Beside each wheel of our crawler a small gear pair steps the drive down. You design the outer half of its box. The joint face is zero, with distances outward; the upper shaft is the centre and the lower one is 8.75 mm below it.

Gear tips reach 4.1 mm radius above and 5.65 mm below, up to 5.05 mm out; the gears' small hubs end at 5.35 mm. Each shaft has a bearing, shielded on both sides, 7 mm outside, at 5.5 to 8.5 mm. The upper shaft ends inside; the lower one, 3 mm thick, goes on to a 7 mm hex that starts at 9.8 mm. The inner half has a 0.6 mm high spigot, 0.2 mm outside the gear tips, and 1.3 mm holes at (±6.9, −2) and (0, −16.9). The wheel's rim turns round the lower shaft at 15.4 mm radius. A jam loads a bearing with up to about 105 N. Grease stays in, grit out. 12,000 yearly.

The rim leaves little room, so the shell follows the two gears like a belt. I mould it in glass-filled nylon, with a cavity 0.3 mm outside the gear tips and a 1 mm wall. Its top reaches 14.15 mm from the lower shaft, so it clears the rim by more than a millimetre. The cavity slips over the spigot with 0.1 mm to spare all round, which guides the cover on and makes a lapped joint for the grease. That is too loose to line up the bearings: the shafts do it, so turn them while the screws are tightened.

Bearing pockets open from the gear side, so one core forms them in line. Round bosses of 4.7 mm radius back them. The upper pocket is closed, the lower one open for the shaft. The upper cap's last 0.4 mm steps in to 4.2 mm radius. At 4.7 mm it would all but touch the circle of the hex's corners; now there is 0.5 mm. Three screws pass through 1.75 mm holes in full-height bosses.

The model, in CadQuery:

```python
"""Portal cover. z runs outward from the truck's middle, so the joint face is at z = 51; the upper shaft is at x = y = 0."""

import math
import cadquery as cq

DRAFT = 1
R683 = (3, 7, 3)
RING_LAND = 0.6  # a seat's shoulder meets the outer ring only
PORTAL_M, Z_UPPER, Z_LOWER, PORTAL_SHIFT = 0.5, 14, 21, 0.2
PORTAL_DROP = PORTAL_M * (Z_UPPER + Z_LOWER) / 2
PORTAL_FACE = 51
PORTAL_ROOF = 56.5
PORTAL_OUT = 60.4
PORTAL_SCREWS = [(-6.9, -2), (6.9, -2), (0, -16.9)]
PORTAL_HEAD = 57.7
CLEAR_16 = 1.75


def boss(r, z0, z1, *at):
    """Round bosses that narrow from z0 to z1."""
    return cq.Workplane("XY", origin=(0, 0, z0)).pushPoints(at).circle(r).extrude(z1 - z0, taper=DRAFT)


def cored(d, z0, z1, *at):
    """Deep moulded holes that have their size at z1 and widen toward z0."""
    r = d / 2 + (z1 - z0) * math.tan(math.radians(0.6))
    return cq.Workplane("XY", origin=(0, 0, z0)).pushPoints(at).circle(r).extrude(z1 - z0, taper=0.6)


def tip_r(module, teeth, shift=0):
    return module * (teeth / 2 + 1 + shift)


def bearing_pocket(mouth, at, blind=True, size=R683):
    """A bearing's seat, with a lead-in, and a relief behind it so that its shoulder meets the outer ring only."""
    r, floor = size[1] / 2, mouth + size[2]
    back = floor + (0.25 if blind else 3)
    return (
        cq.Workplane("XZ", origin=(*at, 0))
        .polyline([(0, mouth), (r + 0.2, mouth), (r, mouth + 0.3), (r, floor), (r - RING_LAND, floor), (r - RING_LAND, back), (0, back)])
        .close()
        .revolve(360, (0, 0), (0, 1))
    )


LOWER_AT = (0, -PORTAL_DROP)


def portal_outline(grow):
    """A belt round the two gears, drawn on the joint face."""
    upper = tip_r(PORTAL_M, Z_UPPER, PORTAL_SHIFT) + grow
    lower = tip_r(PORTAL_M, Z_LOWER, -PORTAL_SHIFT) + grow
    s = (lower - upper) / PORTAL_DROP  # sine of the straight sides' lean
    c = math.sqrt(1 - s**2)
    return (
        cq.Workplane("XY", origin=(0, 0, PORTAL_FACE))
        .moveTo(upper * c, upper * s)
        .threePointArc((0, upper), (-upper * c, upper * s))
        .lineTo(-lower * c, -PORTAL_DROP + lower * s)
        .threePointArc((0, -PORTAL_DROP - lower), (lower * c, -PORTAL_DROP + lower * s))
        .close()
    )


cover = (
    portal_outline(1.3).extrude(PORTAL_HEAD - PORTAL_FACE, taper=DRAFT)
    .union(boss(R683[1] / 2 + 1.2, PORTAL_HEAD, PORTAL_OUT, (0, 0), LOWER_AT))
    # the upper bearing's cap, stepped in to clear the hex's corners
    .union(boss(R683[1] / 2 + 0.7, PORTAL_OUT, PORTAL_OUT + 0.4, (0, 0)))
    .union(boss(1.9, PORTAL_FACE, PORTAL_HEAD, *PORTAL_SCREWS))
    .cut(portal_outline(0.3).extrude(PORTAL_ROOF - PORTAL_FACE, taper=0.6))
    .cut(bearing_pocket(PORTAL_ROOF, (0, 0)))
    .cut(bearing_pocket(PORTAL_ROOF, LOWER_AT, blind=False))
    .cut(cored(CLEAR_16, PORTAL_FACE, PORTAL_HEAD, *PORTAL_SCREWS))
)

result = cover
```
